- Covers a valve and terminal box that rides on a robot arm. It is taken off for service, often with one hand.
- Datum: the centre of the box's top.
- Box: bent sheet, 326 x 196 mm outside, with a flat ledge along each short end.
- Fixing: M4 nuts in the ledges at x ±152 and y ±70 mm.
- Cable fittings on the walls reach up to 38 mm below the top.
- A bought finger pull snaps into a 56 x 16 mm cut-out in 1.5 mm sheet; its rim is 64 x 24 mm.
- Must keep out drips and fingers; no sealing against jets.
- Shaken by the arm's motion, with no other load.
- Yearly need: 400.

A drip cover for a bent box is best a shallow tray that laps over it. At 331 x 201 mm outside, in 1.5 mm sheet, it leaves 1 mm all round, enough for the bending errors of two trays. The rim is 16 mm deep. It sheds drips past the joint, stiffens the top and ends well above the cable fittings.

Four 5.5 mm holes take the M4 screws; the extra width lets them find their nuts. The finger pull's cut-out lies 82 mm off the middle, by one long side, so that one hand can tip the lid up.

DC01 bends cleanly at a radius equal to its thickness. The blank is laser-cut and the four sides are bent up, with the corners left open, since nothing here must be watertight and welding would add cost. Cut edges are brushed back 0.3 mm for the hands, and the lid is powder-coated.

CAD program (CadQuery, mm):

```python
"""Box lid, drawn upside down: its outer face lies on z = 0 and its rim points up. The centre of the box's top is at z = 1.5; the lid is turned over about x to go on."""

import math
import cadquery as cq

BOX = (326, 196, 123)
BOX_SHEET = 1.5
LID_RIM = 16
BOX_EDGE = 0.3  # brushed off the cut edges of box and lid
LID_PLAY = 1
LEDGE_HOLE = 8
LID_SCREWS = (-70, 70)
PULL_AT = (0, 82)
PULL_CUT = (56, 16, 2)

LID_SCREW_X = BOX[0] / 2 - 2 * BOX_SHEET - LEDGE_HOLE

length, width = (size + 2 * (BOX_SHEET + LID_PLAY) for size in BOX[:2])
bend = 2 * BOX_SHEET  # outer radius
x, y = length / 2 - bend, width / 2 - bend


def flange(long, root):
    """A side bent up from the floor's edge at y = root, with its bend."""
    s = math.sqrt(0.5)
    corner = (
        cq.Workplane("YZ")
        .moveTo(root, 0)
        .threePointArc((root + bend * s, bend - bend * s), (root + bend, bend))
        .lineTo(root + bend - BOX_SHEET, bend)
        .threePointArc(
            (root + (bend - BOX_SHEET) * s, bend - (bend - BOX_SHEET) * s),
            (root, BOX_SHEET),
        )
        .close()
        .extrude(long / 2, both=True)
    )
    wall = (
        cq.Workplane("XY")
        .box(long, BOX_SHEET, LID_RIM - bend, centered=(True, False, False))
        .edges("not(|Y or <Z)")
        .chamfer(BOX_EDGE)
        .translate((0, root + bend - BOX_SHEET, bend))
    )
    return corner.union(wall)


near = flange(2 * x, y)
end = flange(2 * y, x)

pull = (
    cq.Workplane("XY")
    .box(PULL_CUT[0], PULL_CUT[1], BOX_SHEET, centered=(True, True, False))
    .edges("|Z")
    .fillet(PULL_CUT[2])
    .translate((PULL_AT[0], -PULL_AT[1], 0))
)

result = (
    cq.Workplane("XY")
    .box(2 * x, 2 * y, BOX_SHEET, centered=(True, True, False))
    .faces(">Z")
    .workplane(origin=(0, 0, 0))
    .pushPoints([(k * LID_SCREW_X, v) for k in (1, -1) for v in LID_SCREWS])
    .hole(5.5)
    .cut(pull)
    .union(near)
    .union(near.rotate((0, 0, 0), (0, 0, 1), 180))
    .union(end.rotate((0, 0, 0), (0, 0, 1), 90))
    .union(end.rotate((0, 0, 0), (0, 0, 1), -90))
)
```
